- The threaded outer contact of an E27 bulb cap; it also joins the glass to the lampholder.
- Heights from the centre contact's tip. Thread: right hand, pitch 3.629 mm, round, radius 1.025 mm, crest 26.05 to 26.45 mm, root at most 24.26 mm, full to 22 mm. Rim at 27 mm. The shell starts at least 3.5 mm up.
- Below: a plastic insulator is moulded on. Its neck is 13.2 mm across, its shoulder 15.2 mm, and it mustn't turn.
- Inside: a driver cup, 23.2 mm across, enters from the mouth. Three springy ribs on it, 23.7 mm across, grip the inside of the thread.
- At the mouth: a glass stub, 23.4 mm across, from 23.3 to 26.8 mm, fixed with cement that needs a gap of 0.5 to 1 mm.
- A copper wire is soldered outside near the rim.
- Loads: 120 N upwards through the insulator, up to 2.25 mm off centre; 3 N·m from the glass.
- 500,000 a year.

At this volume the shell is a pressed part: blanked from aluminium 3003-H14, drawn to a cup, pierced, thread rolled and nickel plated. Aluminium is cheaper than brass, and the nickel takes the solder.

The driver cup settles the wall. With the crest at 26.2 mm the root is 24.0 mm, so 0.3 mm sheet leaves a 23.4 mm bore; 0.5 mm sheet would leave 23.0 mm and stop the cup.

Above the thread a plain collar, 25.8 mm outside, leaves 0.9 mm round the glass for cement. The floor lies 4.9 mm up. Its 13.2 mm hole has four half-round notches that the plastic fills, against turning. The bends at the floor and at the top of the cone above it have a 1.5 mm outer radius for drawing.

A centred 120 N push bends the narrow floor ring to about 100 MPa. Off centre it could reach 160 MPa, above yield on this rough count, so the push test must decide.

The part in CadQuery (millimetres):

```python
"""Screw shell."""

import math
import cadquery as cq

CREST_D, PITCH, THREAD_R, CAP_H = 26.2, 3.629, 1.025, 27
THREAD_DEPTH = 2 * THREAD_R - math.sqrt(4 * THREAD_R**2 - PITCH**2 / 4)
THREAD_Z, THREAD_START, THREAD_TURNS, RUN_OUT, CREST_LAND = 5, 20, 6, 1.5, 0.2
COLLAR_D, COLLAR_Z = 25.8, 23.5  # the full thread reaches the standard's 22
FLOOR_D, FLOOR_Z, CONE_Z, SHELL_BEND = 16.4, 4.9, 9, 1.5
SHELL_T = 0.3
FLOOR_HOLE = 13.2
KEY_D, KEYS = 1, 4  # notches in the edge of the floor's hole keep the insulator from turning


def cup(inset, wall):
    """The shell as a solid, through the (diameter, height) points of its wall: its outside, or with an inset its inside."""
    slope = math.atan2(CONE_Z - FLOOR_Z, (wall[0][0] - FLOOR_D) / 2)
    side = [(d / 2 - inset, z) for d, z in wall]
    foot = (FLOOR_D / 2 - inset * math.tan(slope / 2), FLOOR_Z + inset)
    knee = (side[0][0], CONE_Z + inset * math.tan(math.pi / 4 - slope / 2))
    return (
        cq.Workplane("XZ")
        .polyline([(0, foot[1]), foot, knee, *side, (0, side[-1][1])])
        .close()
        .revolve()
        .edges("%CIRCLE")
        .filter(lambda e: e.Center().z < knee[1] + 1)
        .fillet(SHELL_BEND - inset)
    )


def thread_groove(inset):
    """One right-hand turn of the round Edison groove, outside or with an inset inside; a narrow land stays on the crest."""
    crest, half = CREST_D / 2 - inset, (PITCH - CREST_LAND) / 2
    root_centre = cq.Vector(CREST_D / 2 - THREAD_DEPTH + THREAD_R, 0)
    crest_centre = cq.Vector(CREST_D / 2 - THREAD_R, PITCH / 2)
    flank = root_centre + (crest_centre - root_centre).normalized() * (THREAD_R + inset)
    lip = crest + 0.02
    turn = cq.Wire.makeHelix(PITCH, PITCH, crest)
    return (
        cq.Workplane("XZ")
        .moveTo(lip, -half)
        .radiusArc((flank.x, -flank.y), -(THREAD_R - inset))
        .threePointArc((crest - THREAD_DEPTH, 0), (flank.x, flank.y))
        .radiusArc((lip, half), -(THREAD_R - inset))
        .lineTo(lip + 1, half)
        .lineTo(lip + 1, -half)
        .close()
        .sweep(turn, isFrenet=True)
    )


def threaded_cup(inset):
    """The cup with its thread, which runs out into the cone and the collar."""
    collar = COLLAR_D / 2 - inset
    groove = thread_groove(inset).rotate((0, 0, 0), (0, 0, 1), THREAD_START)
    neck = COLLAR_Z + inset * math.tan(math.pi / 8)
    body = cup(inset, [(CREST_D, COLLAR_Z - RUN_OUT), (COLLAR_D - 0.4, COLLAR_Z + 0.5)])
    for k in range(THREAD_TURNS):
        body = body.cut(groove.translate((0, 0, THREAD_Z + k * PITCH)))
    top = (
        cq.Workplane("XZ")
        .polyline([(0, neck - RUN_OUT), (collar - RUN_OUT, neck - RUN_OUT), (collar, neck), (collar, CAP_H), (0, CAP_H)])
        .close()
        .revolve()
    )
    return body.union(top)


def floor_hole():
    return (
        cq.Workplane("XY")
        .circle(FLOOR_HOLE / 2)
        .extrude(CONE_Z)
        .polarArray(FLOOR_HOLE / 2, 0, 360, KEYS)
        .circle(KEY_D / 2)
        .extrude(CONE_Z)
    )


result = threaded_cup(0).cut(threaded_cup(SHELL_T)).cut(floor_hole())
```
